One plate carries a truck's electrical units, so that they can be wired on the bench. It closes a window 680 mm wide, from 850 to 1,470 mm high, in a steel wall. The wall has six M6 threads for it, 353 mm either side of the window's centre, at 880, 1,160 and 1,440 mm high. 150 a year.

Units weigh 9 kg, give off heat and have no fans. Each has two M5 fixing points, one above the other. Listed are sideways position, height of the middle, and spacing, in mm:

- Fuse -300, 950, 126; bus block -215, 950, 186; traction driver -30, 950, 186
- Steering drivers -130, 70 and 150, 950, 156; contactor 250, 950, 126
- Logic fuse 318, 1,000, 86; precharge 290, 1,145, 82
- Safety controller -190, 1,165, 116; switch -70, 1,165, 126; converter 30, 1,165, 136; terminals 170, 1,165, 76
- Computer -200, 1,360, 146
- Circuit board 150, 1,360: four M3 points, 130 x 80

With no fans, the plate itself has to spread the drivers' heat, which favours aluminium. A 6 mm sheet of 5052-H32 also gives the M5 threads 6 mm of length, so no nuts are needed behind and any unit can be changed from the front.

The plate is 730 x 660 mm. It laps the window by 25 mm at the sides and 20 mm above and below. Six 6.6 mm holes, 353 mm either side of centre, fix it to the wall through that lap.

Laser cutting makes the outline and every hole but the board's four. An M3 thread needs a 2.5 mm hole, less than half the sheet's thickness and too small to cut cleanly, so those four are drilled. Tapping follows: 28 threads of M5 for the fourteen units and four of M3 for the board. Two slots, 400 x 24 mm, lie at 1,068 and 1,262 mm high, in the bands that the three rows of units leave free. Air can pass there to the back of the plate.

CAD program (FreeCAD, mm):

```python
"""Gear plate."""

import FreeCAD as App
import Part
from FreeCAD import Vector

GEAR_PLATE_T, GEAR_PLATE_HALF, GEAR_PLATE_Z, POWER_Z, LOGIC_Z, TOP_ROW_Z = 6, 365, (830, 1490), 950, 1165, 1360
SCREWED = {"Main fuse": [(-300, POWER_Z)], "Contactor": [(250, POWER_Z)], "Logic fuse": [(318, POWER_Z + 50)], "Precharge": [(290, LOGIC_Z - 20)], "Bus block": [(-215, POWER_Z)], "Traction driver": [(-30, POWER_Z)], "Steering driver": [(y, POWER_Z) for y in (-130, 70, 150)],
           "Safety controller": [(-190, LOGIC_Z)], "Network switch": [(-70, LOGIC_Z)], "Converter": [(30, LOGIC_Z)], "Terminal row": [(170, LOGIC_Z)], "Computer": [(-200, TOP_ROW_Z)]}
UNITS = {"Main fuse": (44, 110, 45, 1, 2), "Contactor": (70, 110, 80, 2, 3), "Logic fuse": (30, 70, 45, 1, 2), "Precharge": (30, 66, 60, 1, 3), "Bus block": (60, 170, 45, 2, 5), "Traction driver": (84, 170, 110, 2, 4),
         "Steering driver": (44, 140, 90, 1, 6), "Computer": (200, 130, 60, 3, 2), "Safety controller": (130, 100, 100, 6, 3), "Network switch": (50, 110, 90, 2, 3),
         "Converter": (60, 120, 100, 1, 3), "Terminal row": (130, 60, 50, 5, 2)}
BOARD_AT = (150, TOP_ROW_Z)
BOARD_PITCH = (130, 80)
PLATE_SCREWS = [(s * 353, z) for s in (-1, 1) for z in (880, 1160, 1440)]
CLEAR = {3: 3.4, 4: 4.5, 5: 5.5, 6: 6.6, 8: 9, 10: 11}
SIDES = (-1, 1)


def grid(dx, dy, x=0, y=0):
    return [(x + i * dx / 2, y + j * dy / 2) for i in SIDES for j in SIDES]


def level(points, z):
    return [Vector(x, y, z) for x, y in points]


def holes(places, d, depth):
    """Holes along -z of each place."""
    return [Part.makeCylinder(d / 2, depth, p, Vector(0, 0, -1)) for p in places]


def pad(w, h, r, z, at=(0, 0)):
    """A prism with round corners between the limits z."""
    box = Part.makeBox(w, h, z[1] - z[0], Vector(at[0] - w / 2, at[1] - h / 2, z[0]))
    upright = [e for e in box.Edges if abs(e.Vertexes[0].Z - e.Vertexes[1].Z) > 1e-6]
    return box.makeFillet(r, upright)


def unit_screws(name):
    return [(y, z + s * (UNITS[name][1] / 2 + 8)) for y, z in SCREWED[name] for s in SIDES]


t = GEAR_PLATE_T
plate = pad(2 * GEAR_PLATE_HALF, GEAR_PLATE_Z[1] - GEAR_PLATE_Z[0], 8, (0, t), (0, sum(GEAR_PLATE_Z) / 2))
cuts = holes(level(PLATE_SCREWS, t), CLEAR[6], t)
cuts += holes(level([p for name in SCREWED for p in unit_screws(name)], t), 5, t)
cuts += holes(level(grid(*BOARD_PITCH, *BOARD_AT), t), 3, t)
for z in (1068, 1262):  # air ways
    cuts.append(pad(400, 24, 10, (0, t), (0, z)))

result = plate.cut(cuts)
Part.show(result)
```
